- Datum: the inner face of a mower's drive box side, on the track shaft's axis.
- Job: fill the gap between that face and the worm reducer, and hold the reducer in line with the outer bearing's housing.
- Reducer: its face is 15.5 mm inboard, with a 70 mm spigot 2.5 mm high and four M8 threads on an 85 mm circle.
- Bearing housing: its 55.95 mm pilot comes through the wall and ends 6 mm inboard of the datum.
- Four M8 screws run from the housing through to the reducer.
- A shaft with a 32 mm collar turns in the middle.
- Load: 144 N m of reaction torque at peak.
- Splashes and damp; 600 a year, two to a machine.

Alignment is the whole job: one shaft runs in both the reducer and the outer bearing. So both seats, 56 mm for the pilot and 70.1 mm for the spigot, are turned in one chucking. The spigot's seat is 3 mm deep, which leaves it 0.5 mm short of the bottom, so the flat faces meet first.

The torque puts 144 / (4 × 0.0425) = 850 N on each screw, which clamping carries easily. 6061-T6 aluminium is strong enough, light and quick to turn from thick-walled tube, and it needs no paint on its seats. The length is 15.5 mm. An outside of 110 mm leaves 8 mm of metal beyond the 9 mm screw holes, which are drilled in a jig.

The model, in build123d:

```python
"""Gear ring."""

import math
from build123d import *

X, Y, Z = (1, 0, 0), (0, 1, 0), (0, 0, 1)
CUT = Mode.SUBTRACT
CLEAR = {3: 3.4, 4: 4.5, 5: 5.5, 6: 6.6, 8: 9, 10: 11, 12: 13}


def polar(r, angle, about=(0, 0)):
    return about[0] + r * math.cos(math.radians(angle)), about[1] + r * math.sin(math.radians(angle))


WALL_Y = 305
WALL_T = 4
INNER_Y = WALL_Y - WALL_T
BOX_SIDE_T, SHIM_T = 3, 1.5  # the box goes between the walls with room to spare; shims of 1 to 2 fill it
BOX_Y = INNER_Y - SHIM_T
BOX_IN = BOX_Y - BOX_SIDE_T
GEAR_Y = 238
GEAR_HALF = 43
GEAR_SPIGOT = 70
GEAR_PCD = 85
GEAR_BOLTS = [polar(GEAR_PCD / 2, 45 + 90 * k) for k in range(4)]
RING_D, RING_L = 110, BOX_IN - GEAR_Y - GEAR_HALF
HOUSING_PILOT = 56


def at(point, z=Z, x=None):
    """A place whose z axis points along z."""
    return Location(Plane(point, x or (Y if abs(z[0]) > 0.99 else Vector(X) - Vector(z).normalized() * Vector(z).normalized().X), z))


def outline(points):
    """A face through (u, v) corners; a third number rounds that corner."""
    ends, edges = [], []
    for before, here, after in zip(points[-1:] + points, points, points[1:] + points[:1]):
        p, r = Vector(*here[:2]), here[2] if len(here) > 2 else 0
        a, b = (Vector(*before[:2]) - p).normalized(), (Vector(*after[:2]) - p).normalized()
        half = math.acos(max(-1, min(1, a.dot(b)))) / 2
        reach = r / math.tan(half)
        ends.append((p + a * reach, p + (a + b).normalized() * (r / math.sin(half) - r) if r else None, p + b * reach))
    for (start, middle, end), (following, _, _) in zip(ends, ends[1:] + ends[:1]):
        if middle is not None:
            edges.append(Edge.make_three_point_arc(start, middle, end))
        if (following - end).length > 1e-6:
            edges.append(Edge.make_line(end, following))
    return Face(Wire(edges))


def holes(places, axis, d, reach=8):
    """Through holes in sheet."""
    with Locations(*[at(p, axis) for p in places]):
        Cylinder(d / 2, 2 * reach, mode=CUT)


def turned(profile, mode=Mode.ADD, place=Location()):
    """Revolves (r, z) corners about z."""
    revolve(place * (Plane.XZ * outline(profile)), Axis.Z.located(place), mode=mode)


def chamfered(r, z0, z1, c=0.5):
    """One round step of a profile, broken at both ends."""
    return [(r - c, z0), (r, z0 + c), (r, z1 - c), (r - c, z1)]


def make_round(profile):
    with BuildPart() as piece:
        turned(profile[0] + profile[1][::-1])
    return piece.part


SPIGOT_R = (GEAR_SPIGOT + 0.1) / 2
SPIGOT_FROM = RING_L - 3
GEAR_RING = (chamfered(RING_D / 2, 0, RING_L), [(HOUSING_PILOT / 2 + 1, 0), (HOUSING_PILOT / 2, 1), (HOUSING_PILOT / 2, SPIGOT_FROM), (SPIGOT_R, SPIGOT_FROM), (SPIGOT_R, RING_L - 0.5), (SPIGOT_R + 0.5, RING_L)])

with BuildPart() as ring:
    add(make_round(GEAR_RING))
    holes([(u, v, 0) for u, v in GEAR_BOLTS], Z, CLEAR[8], RING_L)

result = ring.part
```
